- Spring latch that keeps the door of an indoor electrical panel shut. 3,000 a year. Sizes in mm.
- Datum: the lock's centre on the door's back face; X away from the keeper, Y up, Z toward the user.
- It slides along X in a die-cast zinc housing: floor at Z −14.5, side walls 2 thick with inner faces at X ±11. The left wall has a slot 12.2 wide, centred at Y −33.5.
- The keeper is a slot 15 high at Y −33.5 in a steel upright. The upright's near face is at X −19, the slot's front edge at Z −6.1. The bolt must ride over the upright when the door is slammed.
- A round-ended 4 mm peg at X 0, Y −22, tip at Z −8.5, moves 5.7 toward −Z to free the door. At rest it is the bolt's outward stop.
- A coil spring of 7 mm diameter pushes from the right wall.

The peg moves along Z but the bolt must move along X, so a wing beside the bolt carries a 42° ramp under the peg. That gives 5.7 × tan 42° = 5.1 mm of travel against 3.3 mm of engagement. A 30° ramp would give only 3.3 mm and leave nothing for play. The tail ends 5.5 mm short of the housing wall, which leaves room for the stroke.

The nose is 12 mm wide and 7.6 mm thick, so it sits 0.6 mm behind the keeper's edge. Its slam face slopes back 5 mm, with a 0.6 mm crown. The slope starts 1.7 mm inside the upright's face, so the upright always meets the slope and never a square end.

The rear body is 14.1 mm deep in the 14.5 mm between floor and door. A body 13.9 mm deep would have 0.6 mm of play and let the bolt tip further when the door is slammed: its nose would then stand up to 0.1 mm in front of the keeper's edge and could hang there instead of springing in. With 0.4 mm of play the tipped nose stays 0.2 mm behind the edge. An 8 mm pocket, open at the tail, holds the spring.

Die casting forms ramp, crown and pocket in one shot. Nickel plating keeps zinc from rubbing on zinc.

CAD program (build123d, mm):

```python
"""Latch bolt. It slides between the housing's floor and the door, with its spring inside; the peg rides on the ramp of its wing.
The axes point as the lock's do, but the origin is the bolt's own: on its back face, at the lock's X 0, Y -33.5, Z -14.3."""

from math import cos, radians, tan
from build123d import *

DRAFT = 1
CORNER_R, ROOT_R, CAST_R = 1, 0.6, 0.4
LOCK_W = 22
LOCK_PLAY = 0.2
HOUSING_WALL, HOUSING_DEPTH = 2, 16.5
HOUSING_FLOOR = HOUSING_WALL - HOUSING_DEPTH
PEG_Z = -6.5
PEG_D = 4
BOLT_Y, BOLT_W, BOLT_TIP = -33.5, 12, -22.3
BOLT_Z = HOUSING_FLOOR + LOCK_PLAY
NOSE_T, NOSE_BEVEL, NOSE_CROWN = 7.6, 5, 0.6
BOLT_STROKE, BOLT_LAND = 5.5, 0.7
WING_T, WING_END, RAMP_ANGLE = 7, -16, 42


def span(x0, y0, x1, y1):
    return [(x0, y0), (x1, y0), (x1, y1), (x0, y1)]


def drafted(sketch, amount, angle=DRAFT):
    """A sketch extruded up or down Z, narrowing as it goes."""
    root = Plane(sketch.faces()[0].center(), z_dir=(0, 0, amount))
    prisms = [Solid.extrude(face, (0, 0, amount)) for face in sketch.faces()]
    return [prism.draft(prism.faces() - prism.faces().filter_by(Plane.XY), root, angle) for prism in prisms]


def roots_of(builder, z):
    """The inside corners along which walls, ribs and bosses stand on a face at height z."""
    def inside(edge):
        at = edge @ 0.5
        first, *_, last = [face.normal_at(at) for face in faces if edge in face.edges()] * 2
        return (first - last).length > 0.5 and solid.is_inside(at + (first - last) * 0.05)

    solid, faces = builder.solid(), builder.faces()
    return builder.edges().filter_by_position(Axis.Z, z - 1e-4, z + 1e-4).filter_by(inside)


def slam_face():
    """What the bolt's nose lacks of a square end, seen from below: its crowned bevel rides over the upright as the door shuts."""
    foot, land = (BOLT_TIP + NOSE_BEVEL, 0), (BOLT_TIP, NOSE_T - BOLT_LAND)
    with BuildSketch(Plane.XZ) as bevel:
        with BuildLine():
            SagittaArc(foot, land, NOSE_CROWN)
            Polyline(land, (BOLT_TIP - NOSE_BEVEL, land[1]), (BOLT_TIP - 2 * NOSE_BEVEL, 0), foot)
        make_face()
    return bevel.sketch


half, seat, tail = BOLT_W / 2, -LOCK_W / 2, LOCK_W / 2 - BOLT_STROKE + BOLT_Z * tan(radians(DRAFT))
ramp = (BOLT_Z - PEG_Z) * tan(radians(RAMP_ANGLE)) + PEG_D / 2 * (1 / cos(radians(RAMP_ANGLE)) + tan(radians(2 * DRAFT)))
with BuildPart() as bolt:
    with BuildSketch(mode=Mode.PRIVATE) as wing:
        Polygon(span(ramp + BOLT_LAND, 0, tail, WING_END - BOLT_Y), align=None)
        fillet(wing.vertices(), CORNER_R)
    add(drafted(wing.sketch, WING_T))
    split(bisect_by=Plane((ramp, 0, 0), z_dir=(1, 0, -tan(radians(RAMP_ANGLE)))))
    # The rear body has LOCK_PLAY at the floor and at the door; with more, a slam could tip the nose in front of the keeper's edge.
    for start, height in ((BOLT_TIP, NOSE_T), (seat - HOUSING_WALL, -BOLT_Z - LOCK_PLAY)):
        with BuildSketch(mode=Mode.PRIVATE) as body:
            Polygon(span(start, -half, tail, half), align=None)
            fillet(body.vertices(), CORNER_R)
        add(drafted(body.sketch, height))
    with BuildSketch(Plane.XY.offset(HOUSING_WALL), mode=Mode.PRIVATE) as pockets:
        for start, end in ((BOLT_TIP + NOSE_BEVEL, seat - HOUSING_WALL - LOCK_PLAY), (seat, LOCK_W)):
            Polygon(span(start, HOUSING_WALL - half, end, half - HOUSING_WALL), align=None)
        fillet(pockets.vertices(), ROOT_R)
    add(drafted(pockets.sketch, -BOLT_Z, -2 * DRAFT), mode=Mode.SUBTRACT)
    fillet(roots_of(bolt, HOUSING_WALL), CAST_R)
    extrude(slam_face(), half, both=True, mode=Mode.SUBTRACT)

result = bolt.part
```
